Design the piece that ties a fibre cable to its plug, so that a 90 N pull goes into the plug's castings and never into the glass.
- Cable: 3.0 mm jacket, aramid yarn, and two loose fibres of 0.25 mm. The fibres run on into the plug and must stay free to slide lengthwise.
- One soft metal sleeve, 6.2 mm long and 3.45 mm across flats once crimped, has to secure both yarn and jacket.
- Castings: a groove 4.7 mm across and 1.4 mm wide takes the pull. Behind it a hexagonal way, 3.75 mm across flats, leads out.
- The plug's rear face is 8.1 mm behind the front of this piece.
- 100,000 a year are needed.

It is round throughout, so I turn it from brass C360 bar in one chucking. A 1.2 mm bore lets the two fibres slide side by side with room to spare.

The flange, 4.5 mm across and 1.2 thick, drops into the groove. Outside the hexagonal way it bears on 15.9 − 12.2 = 3.7 mm², or 24 MPa at 90 N.

Behind it comes a barrel 2.8 mm across for the yarn, then a taper down to a 2.0 mm nipple that pushes into the jacket. Barrel and nipple lie in line under the one 6.2 mm sleeve, so a single crimp grips both and the yarn runs straight.

Two grooves, 0.5 mm wide, give the yarn edges to bite on. They leave a ring 2.5 mm outside and 1.2 inside, again about 24 MPa. The nipple's end is chamfered to enter the jacket. At 7.6 mm overall, the piece stays inside the plug.

The model, in CadQuery:

```python
"""Cable anchor."""

import cadquery as cq

FLANGE_D = 4.5
FLANGE_L = 1.2
FIBRE_BORE = 1.2
BARREL_D, BARREL_L, TAPER_L, NIPPLE_D, NIPPLE_L, NIPPLE_CHAMFER = 2.8, 3, 0.8, 2, 2.6, 0.1
ANCHOR_L = FLANGE_L + BARREL_L + TAPER_L + NIPPLE_L
YARN_GROOVES, YARN_GROOVE_W, YARN_GROOVE_D = (1.9, 3), 0.5, 2.5


def turned(outline):
    """An outline (r, z), revolved about z."""
    return cq.Workplane("XZ").polyline(outline).close().revolve(360, (0, 0, 0), (0, 1, 0))


barrel_end = FLANGE_L + BARREL_L
anchor = (
    turned([(FIBRE_BORE / 2, 0), (FLANGE_D / 2, 0), (FLANGE_D / 2, FLANGE_L), (BARREL_D / 2, FLANGE_L), (BARREL_D / 2, barrel_end),
            (NIPPLE_D / 2, barrel_end + TAPER_L), (NIPPLE_D / 2, ANCHOR_L), (FIBRE_BORE / 2, ANCHOR_L)])
    .faces(">Z").edges().chamfer(NIPPLE_CHAMFER)
)
for z in YARN_GROOVES:
    groove = (
        cq.Workplane("XY", origin=(0, 0, z))
        .circle(BARREL_D)
        .circle(YARN_GROOVE_D / 2)
        .extrude(YARN_GROOVE_W)
    )
    anchor = anchor.cut(groove)

result = anchor
```
